- Lower back cover of an air-cleaning robot's column, with the way in to its filters.
- Datum: robot's centre on the floor; x right, y rearward, z up.
- Below: a round band, radius 240, top at z = 287.
- Above: another cover from z = 776.5. Outline there: 376 mm wide, back at y = 160; radii 600 at the sides, 420 at the back, 80 at the corners.
- A front cover meets it at y = 0.
- M4 threads just inside the skin at (±177, 98), z = 440 and 738, facing outward and 25° to the rear.
- Filters 231 mm wide, between z = 503 and 556, are drawn out to the rear; air enters below them, from z = 410 up.
- A separate door closes that opening. It carries a switch magnet, so it must fit one way up only.
- Wiped daily, leaned on; 300 a year.

The cover has to turn a round base into a flatter column, a double curve that a press brake can't make. Vacuum forming can, and its tool suits 300 a year. I use ABS with a 3 mm wall after forming, routed, drilled and painted. The sheet starts at about 7 mm, since forming stretches it to some 2.4 times its area, the tool's ends included.

Splitting the column at its widest line lets the shell leave a hollow tool straight to the front, through its open side. It runs from z = 288 to 775.5, with 1 mm seams all round. The shoulder rises from the round foot and has blended into the column by z = 394, below the door and the screws, so both lie on plain surfaces.

The door's opening is 246 mm wide and runs from z = 410 to 584. That passes the 231 mm filters with 7.5 mm a side and leaves room below them for the intake. Its lower corners have a 30 mm radius and its upper ones 14, so a door turned upside down won't go in.

Four 4.5 mm holes at the rear corners take the screws.

The model, in build123d:

```python
"""Lower rear shell."""

from functools import cache
from math import atan2, cos, sin, sqrt
from build123d import *

WALL = 3                                # all formed covers
SEAM = 1
BASE_R = 240
BAND_TOP = 287
STEP_R, STEP_Z, STEP_BLEND = 233, 301, 5                    # the ledge from which the shoulder rises
SHOULDER = [(301, 1), (305, 0.97), (310, 0.88), (320, 0.64), (330, 0.41), (340, 0.24), (352, 0.11), (366, 0.035), (380, 0.006), (394, 0)]   # height, share of the round base
COLUMN_X, SIDE_R = 188, 600
FRONT_Y, FRONT_R, FRONT_CORNER = 172, 640, 75
REAR_Y, REAR_R, REAR_CORNER = 160, 420, 80
WAIST_Z = 776
DOOR_W, DOOR_Z0, DOOR_Z1, DOOR_R, DOOR_KEY_R = 246, 410, 584, 14, 30
RIB_Z = (440, 738, 806, 990)
RIB_REAR_AT = 25


def facing(azimuth, r=0, z=0):
    """An upright plane that looks outward at an azimuth (0 is ahead, 90 is +x), r from the axis."""
    return Plane(Rot(0, 0, azimuth) * Pos(0, -r, z) * Rot(90, 0, 0))


def corner_centre(depth, crown, corner):
    """The middle of the corner arc that joins the crown and the side of the column."""
    a, b = Vector(0, depth - crown), Vector(COLUMN_X - SIDE_R, 0)
    ra, rb, gap = crown - corner, SIDE_R - corner, (b - a).length
    along, way = (ra ** 2 - rb ** 2 + gap ** 2) / (2 * gap), (b - a).normalized()
    return a + way * along + Vector(way.Y, -way.X) * sqrt(ra ** 2 - along ** 2)


def plan(z, inset=0.0, share=0.0):
    """The column's outline, eight tangent arcs; share blends it into the circle of the base."""
    front, rear = corner_centre(FRONT_Y, FRONT_R, FRONT_CORNER), corner_centre(REAR_Y, REAR_R, REAR_CORNER)
    arcs = [(Vector(COLUMN_X - SIDE_R, 0), SIDE_R), (rear, REAR_CORNER), (Vector(0, REAR_Y - REAR_R), REAR_R), (Vector(-rear.X, rear.Y), REAR_CORNER),
            (Vector(SIDE_R - COLUMN_X, 0), SIDE_R), (-front, FRONT_CORNER), (Vector(0, FRONT_R - FRONT_Y), FRONT_R), (Vector(front.X, -front.Y), FRONT_CORNER)]
    joints = [((b - a) * (ra - rb)).normalized() for (a, ra), (b, rb) in zip(arcs, arcs[1:] + arcs[:1])]
    edges = []
    for (centre, r), start, end in zip(arcs, joints[-1:] + joints[:-1], joints):
        centre, r = centre * (1 - share) + Vector(0, 0, z), r * (1 - share) + STEP_R * share - inset
        edges.append(Edge.make_three_point_arc(*(centre + way * r for way in (start, (start + end).normalized(), end))))
    return Wire(edges)


@cache
def column_body(inset, z0, z1):
    """The column with its shoulder between two heights, inset from the outer skin."""
    with BuildPart() as body:
        low = max(z0, SHOULDER[-1][0])
        extrude(Face(plan(low, inset)), z1 - low, dir=(0, 0, 1))
        if z0 < low:
            reach, sections = STEP_R - COLUMN_X, []
            for k, (z, share) in enumerate(SHOULDER):
                before, after = SHOULDER[max(k - 1, 0)], SHOULDER[min(k + 1, len(SHOULDER) - 1)]
                slope = atan2((before[1] - after[1]) * reach, after[0] - before[0]) if 0 < k < len(SHOULDER) - 1 else 0
                sections.append(plan(z - inset * sin(slope), inset * cos(slope), share))
            add(Solid.make_loft(sections))
            with BuildSketch(Plane.XZ) as foot:
                rim, ledge = BASE_R - inset, STEP_R - inset
                Polygon((0, z0), (rim, z0), (rim, BAND_TOP + 4 - 0.46 * inset), (ledge, STEP_Z - 4 - 0.46 * inset), (ledge, STEP_Z), (0, STEP_Z), align=None)
                fillet(foot.vertices().group_by(Axis.Y)[-2], STEP_BLEND + inset)
            revolve(axis=Axis.Z)
    return body.part


def half_shell(side, z0, z1):   # the upright seam at the sides
    """The front (-1) or rear (1) half of the column's wall."""
    with BuildPart() as shell:
        add(column_body(0, z0, z1))
        add(column_body(WALL, z0 - 1, z1 + 1), mode=Mode.SUBTRACT)
        split(bisect_by=Plane((0, side * SEAM / 2, 0), z_dir=(0, side, 0)))
    return shell.part


def door_shape(less=0.0):
    """Its lower corners are rounder, so that the door goes in one way up only."""
    with BuildSketch() as shape:
        Rectangle(DOOR_W - 2 * less, DOOR_Z1 - DOOR_Z0 - 2 * less)
        fillet(shape.vertices().group_by(Axis.Y)[0], DOOR_KEY_R - less)
        fillet(shape.vertices().group_by(Axis.Y)[-1], DOOR_R - less)
    return shape.sketch


def door_opening():
    return facing(180, 120, (DOOR_Z0 + DOOR_Z1) / 2) * door_shape()


def rear_screw_places(levels):
    """Frames on the rear corners where a shell is screwed to the ribs: z points out."""
    centre = corner_centre(REAR_Y, REAR_R, REAR_CORNER)
    return [Pos(side * centre.X, centre.Y, 0) * facing(side * (90 + RIB_REAR_AT), REAR_CORNER, z).location for z in levels for side in (1, -1)]


LOWER_SHELL = (BAND_TOP + SEAM, WAIST_Z - SEAM / 2)

with BuildPart() as shell:
    add(half_shell(1, *LOWER_SHELL))
    extrude(door_opening(), 80, mode=Mode.SUBTRACT)
    with Locations(*rear_screw_places(RIB_Z[:2])):
        Hole(4.5 / 2, 2 * WALL)

result = shell.part
```
